Inside a lathe chuck, three bars must move equally. One is driven; this ring moves the other two. Datum: chuck axis and the ring's front face.

It turns on a 77.8 mm hub inside a 177 mm wall, with 14 mm of axial room. Each bar carries a pivoting block, 28 × 29.96 mm with 5 mm corners, on a straight path 62 mm from the axis, 26 mm to either side of the middle. The driven block pushes with 87 kN; each other block takes 43 kN.

The ring also works two sets of followers:
- an indicator foot, 7.9 mm across, at radius 79 on the front face. It must drop 3.5 mm between 22° and 42° of turn from the start;
- three lock toes, 4 mm thick, reaching in to 85 mm from the axis behind the ring's edge. They must come forward 2.5 mm at the start only.

Grease must pass through. Yearly need: 1,500.

The blocks' straight path fixes the motion. From 26 mm one side to 26 mm the other at 62 mm out, the ring turns 45.5°, and each block shifts 5.2 mm along its slot. The slots are 34 mm long for a 28 mm block, and 30 mm wide for a close fit.

At 87 kN the block's 18 mm flat presses on the slot with 87,000 / (18 × 13.8) ≈ 350 MPa. So the ring is 42CrMo4, turned, milled, hardened and ground. It is 13.8 mm thick, which leaves 0.1 mm at each face. Bore and outside both have 0.2 mm of play, so that hub and wall can share the side load.

The indicator drops into a 3.5 mm dip with 30° ends, which lift the foot without jamming. Behind, a 5.5 mm flange forms the locks' track, with three ramped notches 2.5 mm deep. Three 7 mm holes let grease through.

The part in OpenSCAD (millimetres):

```openscad
// Drive ring. z = 0 is the face toward the bars.

$fn = 240;
eps = 0.01;

JAWS = [0, 120, 240];
END_PLAY = 0.1;
FLOAT = 0.2;  // off the shaft where a piece finds its own centre
RING_BORE = 78;
ROOM_D = 177;
ROOM_Z = -63;
COVER_Z = -77;
RING_D = ROOM_D - FLOAT;
SLANT = 19.5;
WEDGE = tan(SLANT);
STROKE = 8;
TRAVEL = 52;  // of a bar, from the jaw-change stop to the far one
SAFE_FROM = 25;  // bar travel after which enough of the teeth is in mesh
STUD_X = 62;
BLOCK_W = 30;
WINDOW_X = (STUD_X + norm([STUD_X, TRAVEL / 2])) / 2;
WINDOW_L = 34;
WINDOW_R = 4.5;
TRACK_D = 168;
TRACK_T = 5.5;
RAMP = 30;
DIP_R = 3.2;
NOTCH = [17, 8];
NOTCH_ROOM = 6;
PORT_R = 52;  // holes that let grease through the ring
PORT_ANGLE = 80;
PORT_D = 7;
RING_T = ROOM_Z - COVER_Z - 2 * END_PLAY;
LOCK_Y = -6;
LOCK_LIFT = 2.5;
PIN_R = 79;
PIN_ANGLE = 295;
PIN_RISE = 3.5;
FOOT_D = 8;

// Where a window of the ring stands after so much bar travel.
function ring_angle(travel) = atan2(TRAVEL / 2 - travel, STUD_X);

SAFE = [for (s = [SAFE_FROM, SAFE_FROM + STROKE / WEDGE]) ring_angle(0) - ring_angle(s)];
DIP_ANGLE = PIN_ANGLE + (SAFE[0] + SAFE[1]) / 2;
DIP_X = 82;
DIP = [24, 2 * PIN_R * sin((SAFE[1] - SAFE[0]) / 2) + FOOT_D * tan(RAMP / 2)];
NOTCH_AT = [90, LOCK_Y + 0.7 - NOTCH[1] / 2];

module rounded(size, r, grow = 0) {
    offset(r = r + grow)
        square(size - 2 * r * [1, 1], center = true);
}

// Pocket with sloping sides; r1 and r2 are its corner radii at the bottom
// and top, about the corner centres of a rectangle rounded by DIP_R.
module ramped(size, h, r1, r2) {
    hull()
        for (x = [-1, 1], y = [-1, 1])
            translate([x * (size[0] / 2 - DIP_R), y * (size[1] / 2 - DIP_R), 0])
                cylinder(h = h, r1 = r1, r2 = r2);
}

difference() {
    union() {
        translate([0, 0, -TRACK_T])
            cylinder(h = TRACK_T, d = RING_D);
        translate([0, 0, -RING_T])
            cylinder(h = RING_T, d = TRACK_D);
    }

    translate([0, 0, -RING_T - eps])
        linear_extrude(RING_T + 2 * eps) {
            circle(d = RING_BORE);
            for (a = JAWS) {
                rotate(PORT_ANGLE + a)
                    translate([PORT_R, 0])
                        circle(d = PORT_D);
                rotate(ring_angle(0) + a)
                    translate([WINDOW_X, 0])
                        rounded([WINDOW_L, BLOCK_W], WINDOW_R);
            }
        }

    // the indicator's low track
    rotate(DIP_ANGLE)
        translate([DIP_X, 0, -PIN_RISE])
            ramped(DIP, PIN_RISE + eps, DIP_R, DIP_R + (PIN_RISE + eps) / tan(RAMP));

    // notches that let the locks forward
    for (a = JAWS)
        rotate(a)
            translate([NOTCH_AT[0], NOTCH_AT[1], -TRACK_T]) {
                translate([0, 0, -eps])
                    ramped(NOTCH, LOCK_LIFT + eps, DIP_R + (LOCK_LIFT + eps) / tan(RAMP), DIP_R);
                mirror([0, 0, 1])
                    linear_extrude(RING_T)
                        rounded(NOTCH, DIP_R, NOTCH_ROOM);
            }
}
```
